- Centre of a helicopter's two-blade tail rotor: joins two blade holders to the tail shaft.
- Datum: where the shaft's axis and the blades' pitch axis cross at right angles.
- Shaft: 2 mm stainless, with a flat 0.7 mm from its axis. It ends 3 mm beyond the pitch axis.
- Holders: one each side, inner faces 4.55 mm from the shaft's axis, turning on the pitch axis with about 0.05 mm to spare. Each turns on a brass bush, 2.95 mm across, which an M2 screw clamps against the hub; the screw reaches 2.9 mm in.
- Pitch slider: 4.8 mm across, comes to 3.5 mm from the pitch axis on the gearbox side.
- At 8,000 rpm each holder and blade pull out with about 21 N. Drive torque up to 13 mN m.
- Must come off for repairs. 4,000 a year.

Both blades hang on screw threads here, and the screws are undone at repairs, so the threads should be in metal. Aluminium 6061 keeps the hub light at the far end of the boom.

It is a plain bar, 6 mm across and 9 mm long, lying along the pitch axis. The ends are the faces that the bushes clamp on. The 6 mm diameter leaves 0.5 mm to the slider at its nearest.

One M2 thread runs right through, so both holders' screws share an axis by construction. With 2.9 mm engaged they stop 0.6 mm short of the shaft.

The shaft passes through a 2.05 mm cross hole. A third hole, square to both and tapped M2, takes a set screw that bears on the flat; it carries the torque and lets the hub slide off.

The bar is turned, tapped and parted off, then cross-drilled.

CAD program (CadQuery, mm):

```python
"""Tail hub."""

import cadquery as cq

SLIP = 0.05
SHAFT_D = 2
TAIL_HUB_D = 6
TAIL_HUB_L = 9

hub = (
    cq.Workplane("XY")
    .circle(TAIL_HUB_D / 2)
    .circle(1)  # M2
    .extrude(TAIL_HUB_L / 2, both=True)
)

shaft = cq.Workplane("YZ").circle((SHAFT_D + SLIP) / 2).extrude(TAIL_HUB_D, both=True)
set_screw = cq.Workplane("XZ").circle(1).extrude(-TAIL_HUB_D)  # M2 set screw, on the shaft's flat

result = hub.cut(shaft).cut(set_screw)
```
